This part closes a patrol robot's frame and carries its 4 kg turning head. Datum is its underside on the head's axis, with the front as minus y. Four posts with M6 threads stand below at x and y ±85. The head's bearing housing enters from below with a 58 mm pilot and four M5 threads on a 75 mm circle, at 45°. Also below, held by M4 screws, are a motor hanger (x ±66, y −28 and 55) and four sensor brackets, one per side, each at ±12 across and 113 out. Above, a rain roof stands on a rim of 154 mm radius and takes four M4 screws at radius 144, at 45°, and an M6 sensor passes through at y −55. The side covers, 3 mm thick, need four M4 fixings 37° either side of the left-right line; there, 11 mm below the datum, their outer faces are about 172 mm from the axis, and their inner faces lean in by about 17°. Tongues on the front and rear covers stand beside this part's edge, 156.5 mm from the axis. Hanger and brackets must come off with the head in place, so nobody can reach the top. Dry below the roof; 60 a year.

Almost everything here is a hole pattern in one plane, so a laser-cut plate does it: 3.04 mm 5052-H32, 312 mm across. This alloy also bends, which lets the cover fixings belong to the same piece. Four tabs, 16 mm wide, are bent down to lie along the leaning inner face of the covers, 0.3 mm short of it, and each holds an M4 nut square to its screw.

The nuts answer the access problem. Self-clinching M4 nuts are pressed in for the hanger and the sensor brackets from above, so their screws go in from below and no hand is needed on top. For the roof they are pressed in from below, since its screws come from above.

The middle hole is 58.3 mm and centres the housing's pilot, with 5.5 mm holes for its screws. The posts get 6.6 mm holes, which leave play for squaring up the frame.

CAD program (CadQuery, mm):

```python
"""Top deck, built at its height on the robot: its underside, the brief's datum, is at z = 1094."""

import math
import cadquery as cq

WALL = 3
EGG = [(112, 280), (137, 299), (162, 324), (181, 355), (204, 420), (223, 517), (230, 660), (225, 807), (208, 927), (184, 1040), (167, 1098), (157, 1128)]  # radius, height
TOP_SCREW_Z = 1083
TOP_SCREW_TURN = 37
SHEET = 3.04
BEND = {SHEET: 4}
DECK_Z, DECK_R = (508, 772, 1094), (206, 208, 156)  # undersides and radii
POSTS = [(110, 85), (140, 70), (85, 85)]  # under each deck
TAB_W = 16
SENSOR_FOOT = (12, 113)
HOUSING_PCD = 75
HOUSING_PILOT = 58
HANGER_SCREWS = [(x, y) for x in (66, -66) for y in (-28, 55)]
INDEX_R = 55
ROOF_SCREW_R = 144
SIDES, QUARTERS = (1, -1), (0, 90, 180, 270)
CLEAR = {3: 3.4, 4: 4.5, 5: 5.5, 6: 6.6, 8: 9}  # ISO 273 clearance holes
CLINCH = {4: 5.4, 5: 6.4}  # holes for self-clinching nuts


def sin(a):
    return math.sin(math.radians(a))


def cos(a):
    return math.cos(math.radians(a))


def tan(a):
    return math.tan(math.radians(a))


def corners(x, y, at=(0, 0)):
    return [(at[0] + i * x, at[1] + j * y) for i in SIDES for j in SIDES]


def skin_at(z):
    """The skin's radius at a height, and how many degrees it leans in there."""
    meridian = cq.Edge.makeSpline([cq.Vector(0, r, h) for r, h in EGG])
    low, high = 0, 1
    for _ in range(30):
        t = (low + high) / 2
        low, high = (t, high) if meridian.positionAt(t).z < z else (low, t)
    way = meridian.tangentAt(t)
    return meridian.positionAt(t).y, math.degrees(math.atan2(-way.y, way.z))


def polar(r, count, start=0):
    return [(r * cos(start + 360 * k / count), r * sin(start + 360 * k / count)) for k in range(count)]


def spun(points, turns):
    return [(x * cos(a) - y * sin(a), x * sin(a) + y * cos(a)) for a in turns for x, y in points]


def pair(x, y=0):
    return [(x, y), (-x, y)]


def bent_tab(z, radius, screw_z):
    """A tab bent down from the plate to lie against the skin, with a hole for its clinch nut."""
    r, lean = skin_at(screw_z)
    skin = cq.Plane(origin=(0, -r, screw_z), xDir=(1, 0, 0), normal=(0, -cos(lean), sin(lean)))
    under = WALL + 0.3

    def side(depth, face):
        """The knee and tip of one face of the metal, in the YZ plane."""
        tip = skin.toWorldCoords((0, -8, -depth))
        return (tip.y + (face - tip.z) * tan(lean), face), (tip.y, tip.z)

    outer_knee, outer_tip = side(under, z + SHEET)
    inner_knee, inner_tip = side(under + SHEET, z)
    nut_hole = (
        cq.Workplane(skin)
        .workplane(offset=-under)
        .circle(CLINCH[4] / 2)
        .extrude(2 * SHEET, both=True)
    )
    return (
        cq.Workplane("YZ")
        .polyline([(10 - radius, z + SHEET), outer_knee, outer_tip, inner_tip, inner_knee, (10 - radius, z)])
        .close()
        .extrude(TAB_W / 2, both=True)
        .edges(cq.selectors.NearestToPointSelector((0, *outer_knee)))
        .fillet(BEND[SHEET] + SHEET)
        .edges(cq.selectors.NearestToPointSelector((0, *inner_knee)))
        .fillet(BEND[SHEET])
        .cut(nut_hole)
    )


def deck(z, radius, tabs, screw_z, drilled):
    """A round plate with tabs that are bent to lie against the skin; each takes a clinch nut."""
    plate = cq.Workplane("XY", origin=(0, 0, z)).circle(radius).extrude(SHEET)
    for points, d in drilled:
        plate = plate.faces(">Z").workplane(origin=(0, 0, 0)).pushPoints(points).hole(d)
    tab = bent_tab(z, radius, screw_z)
    for a in tabs:
        plate = plate.union(tab.rotate((0, 0, 0), (0, 0, 1), a))
    return plate


FLANKS = (90, 270)
TOP_TABS = [a + s * TOP_SCREW_TURN for a in FLANKS for s in SIDES]
HOUSING_SCREWS, ROOF_SCREWS = polar(HOUSING_PCD / 2, 4, 45), polar(ROOF_SCREW_R, 4, 45)
EYE_SCREWS = spun(pair(SENSOR_FOOT[0], -SENSOR_FOOT[1]), QUARTERS)

drilled = [
    (corners(*POSTS[2]), CLEAR[6]),
    (HOUSING_SCREWS, CLEAR[5]),
    (ROOF_SCREWS + HANGER_SCREWS + EYE_SCREWS, CLINCH[4]),
    ([(0, -INDEX_R)], CLEAR[6]),
    ([(0, 0)], HOUSING_PILOT + 0.3),
]

result = deck(DECK_Z[2], DECK_R[2], TOP_TABS, TOP_SCREW_Z, drilled)
```
